A robotic mower's body floats on four sprung posts. Each post ends in this part, which links the top of a coil spring to a ball socket in the body.

Heights are from the spring's upper end.

- Spring: closed ends, 10.0 mm inside, 2.8 mm wire. It must not pull off the part.
- Socket: takes a 12 mm ball centred at +16 mm. Its mouth narrows to 10.4 mm, 3.2 mm below the ball's centre. The part tilts 15.5 degrees in it, any way.
- Rubber boot round the spring: its top bead is 1.6 mm high, 19 mm inside when free, and sits between +1.4 and +3.0 mm. It must stay put as the boot stretches.
- Pull: 130 N before the socket lets go.
- The ball works dry or wet, without grease, for the mower's life.
- 80,000 a year.

An ungreased ball that rocks in a plastic socket calls for acetal: it slides well, and water hardly swells it.

The neck under the ball is 8 mm thick. It can tilt about 17 degrees before it meets the socket's 10.4 mm mouth, against the 15.5 needed. A blind bore runs up from below into the ball, so no thick lump sinks and spoils its roundness. The neck's remaining 32 mm² carry 130 N at 4 MPa.

Below, a spigot of 10.2 mm is a light press in the spring. Two short pieces of thread on it stand 0.7 mm proud. The spring is screwed over them and its closed end coil is caught behind them, so no clip is needed.

Between two lips of 22 mm lies a groove 20 mm across. It stretches the boot's bead by 1 mm and holds it.

The mould parts through the ball and between the two lugs, so grooves and lugs draw sideways and only the bore needs a core.

The model, in CadQuery:

```python
"""Post head. Z is up, and the spring's upper end lies at z = 40."""

import math
import cadquery as cq


def lean(degrees):
    return math.tan(math.radians(degrees))


def cone(root, tip, d, draft=1):
    """A round boss or core pin along Z, d across at its tip."""
    return (
        cq.Workplane("XZ")
        .polyline([(0, root), (d / 2 + abs(tip - root) * lean(draft), root), (d / 2, tip), (0, tip)])
        .close()
        .revolve(360, (0, 0, 0), (0, 1, 0))
    )


SPIGOT_D = 10.2
BEND_SPRING = (12, 40)
BALL_Z = 56
BALL_D = 12
HEAD_GROOVE, HEAD_LIP = (10, BEND_SPRING[1] + 1.3, BEND_SPRING[1] + 3.1), 11  # the boot's top bead lies in this groove (radius, foot, top), between two lips of this radius; the upper lip keeps the gate's stub off the groove
SPIGOT_LUGS, LUG_HEIGHT = [(1, 5), (-1, 3.2)], 0.7  # (side, distance from the spring's end)


def spigot_lugs(end, way):
    """Two pieces of a thread on a spigot. The spring is screwed over them, and its closed end coil is then caught behind them."""
    root, reach = SPIGOT_D / 2 - 0.6, 0.6 + LUG_HEIGHT
    return [
        cq.Workplane(cq.Plane(origin=(side * root, 0, end + way * z), xDir=(0, 1, 0), normal=(side, 0, 0)))
        .rect(4.6, 2.3)
        .extrude(reach, taper=35)
        for side, z in SPIGOT_LUGS
    ]


def post_head_blank():
    low, neck = BEND_SPRING[1], math.sqrt((BALL_D / 2) ** 2 - 16)
    root, foot, top = HEAD_GROOVE
    head = (
        cq.Workplane("XZ")
        .polyline([
            (0, BALL_Z + BALL_D / 2), (0, low - 7), (4.4, low - 7), (SPIGOT_D / 2, low - 6),
            (SPIGOT_D / 2, low), (8, low + 0.1), (HEAD_LIP, low + 0.2), (HEAD_LIP, foot - 0.1),
            (root, foot), (root, top), (HEAD_LIP, top + 0.1), (HEAD_LIP, low + 4.8),
            (4.6, low + 5), (4, low + 6.5), (4, BALL_Z - neck),
        ])
        .threePointArc((BALL_D / 2, BALL_Z), (0, BALL_Z + BALL_D / 2))
        .close()
        .revolve(360, (0, 0, 0), (0, 1, 0))
    )
    for lug in spigot_lugs(low, -1):
        head = head.union(lug)
    return head


def post_head_pin():
    return cone(BEND_SPRING[1] - 40, BALL_Z + 2.5, 4.6, 0.6)


result = post_head_blank().cut(post_head_pin())
```
